- Holds three folding tools in one layer of a pocket knife: a can opener, a cap lifter and a corkscrew. Nothing may lock.
- Layer thickness 1.9 mm. Datum: handle centre, x to the tail, y to the back.
- Can opener pivots at (-37, -1.6), cap lifter at (39, -3). Both have flats 3.6 mm from the pivot and a round butt of 4.6 mm. When open, each has a shoulder 4.5 mm outward of its pivot that needs a stop.
- Corkscrew pivots at (1, 7.2), with flats at 2.5 mm and a corner at about 3 mm. Its back needs a stop at x = -2 when it stands at 87 degrees.
- One fixed pin, 2.42 mm, at (-7, 5.2).
- The folded cap lifter reaches up to y = 1.2 near x = 32.
- All three tools may be half open at once.
- 300,000 a year, used damp.

With a moving tang at each end and a third at the middle, this beam has no fixed end to rest on. Only the pin at (-7, 5.2) keeps it from sliding along. That pin stands in a slot with 1 mm of travel across the handle, so the beam is free to bow.

Bending is greatest under the corkscrew, so the beam is about 4 mm deep there. It tapers to about 1.9 mm before the tail foot, which spreads the strain and clears the folded cap lifter.

The feet stand 0.5 mm into their tangs as blanked. The corkscrew's seat has only 0.15 mm of preload, because the two end tangs already bend the beam against it. Each foot's end face stops a shoulder, and a lipped step stops the corkscrew.

It is blanked from 1.9 mm spring-hard 301, with rounded corners so that no notch starts a crack. With all three tools half open the strain is estimated at up to 0.68%, which needs a test for lasting set.

The part in CadQuery (millimetres):

```python
"""Opener spring."""

from math import atan2, cos, degrees, dist, radians, sin, tan
import cadquery as cq


def turned(x, y, angle):
    a = radians(angle)
    return x * cos(a) - y * sin(a), x * sin(a) + y * cos(a)


THICK = 1.9
HEAD, ANCHOR, BACK, TAIL = (-37, -1.6), (-7, 5.2), (1, 7.2), (39, -3)
PIN_HOLE = 2.5
PIN_D = 2.42
FLAT = 3.6
SHOULDER = 4.5
KICK = 11
BACK_FLAT, BACK_STOP, BACK_KICK = 2.5, 3, 7
END_PRELOAD = 0.5
OPENER_SEAT_PRELOAD = 0.15
HEAD_TILT, TAIL_TILT = 2, -1.5  # how far its ends turn as it is fitted
SPRING_OUT = 4.4
SPRING_BACK = 9.7
SPRING_FLOAT = 1
OPENER_IN, OPENER_TAIL_IN = 0.8, 2.4  # the opener spring is deepest under the corkscrew and tapers to its tail
ANCHOR_SLOT = (ANCHOR, (ANCHOR[0], ANCHOR[1] + SPRING_FLOAT))
BOSS_X = -10.7
END_STOP = SHOULDER + PIN_HOLE - PIN_D  # its end stops the shoulder, once the pin's play is taken up
LIP_X, UNDERCUT = BACK[0] - BACK_STOP + 0.2, 1.3  # only the lip of the step stops the back tool


def foot(pin, corners, middle, tilt):
    """A spring's end as blanked, from its corners about the pin as fitted: it is lifted, and turns about its middle line."""
    return [(pin[0] + u, pin[1] + middle + v - END_PRELOAD, r) for x, y, r in corners for u, v in [turned(x, y - middle, tilt)]]


def spring_top(preload):
    """From the tail over the back tool's seat and step to the head."""
    seat = BACK[1] - BACK_FLAT + preload
    return [(17, SPRING_OUT, 10), (BACK[0] + BACK_KICK + 1, seat, 5), (LIP_X - UNDERCUT, seat, 2.2), (LIP_X, SPRING_BACK, 0.3), (-38.5, 8.7, 4)]


HEAD_FOOT = foot(HEAD, [(-END_STOP, 8.6, 1), (-END_STOP, FLAT, 0.7), (KICK + 1, FLAT, 0.6), (KICK + 1, 5.8, 1)], 9, HEAD_TILT)
TAIL_FOOT = foot(TAIL, [(-SHOULDER, FLAT, 1), (END_STOP, FLAT, 0.7), (END_STOP, 7.7, 1)], 6, TAIL_TILT)
SPRING_ARM = [*HEAD_FOOT, (-34.5, 4.2, 1.1), (-34.5, 6.7, 1.1), (-11.3, 6.3, 2.5)]
OPENER_SPRING = [*SPRING_ARM, (BOSS_X, OPENER_IN, 1.5), (0, OPENER_IN, 30), (TAIL[0] - 6.8, OPENER_TAIL_IN, 1.5), *TAIL_FOOT, *spring_top(OPENER_SEAT_PRELOAD)]


def outline(corners):
    """A closed profile through (x, y, radius) corners, each rounded to its own radius."""
    profile = cq.Workplane("XY")
    for i, (x, y, r) in enumerate(corners):
        corner = cq.Vector(x, y)
        before = (cq.Vector(*corners[i - 1][:2]) - corner).normalized()
        after = (cq.Vector(*corners[(i + 1) % len(corners)][:2]) - corner).normalized()
        half = before.getAngle(after) / 2
        start = corner + before * (r / tan(half))
        end = corner + after * (r / tan(half))
        middle = corner + (before + after).normalized() * (r / sin(half) - r)
        profile = profile.lineTo(start.x, start.y) if i else profile.moveTo(start.x, start.y)
        profile = profile.threePointArc((middle.x, middle.y), (end.x, end.y))
    return profile.close()


def back_spring(corners, thickness, *slots):
    """The anchor pin stands in a slot: the back tool presses the spring's middle in past it, and the ends slide on their tangs as it bows."""
    part = outline(corners).extrude(thickness)
    for start, end in slots:
        angle = degrees(atan2(end[1] - start[1], end[0] - start[0]))
        slot = (
            cq.Workplane("XY")
            .moveTo((start[0] + end[0]) / 2, (start[1] + end[1]) / 2)
            .slot2D(dist(start, end) + PIN_HOLE, PIN_HOLE, angle)
            .extrude(thickness)
        )
        part = part.cut(slot)
    return part


result = back_spring(OPENER_SPRING, THICK, ANCHOR_SLOT)
```
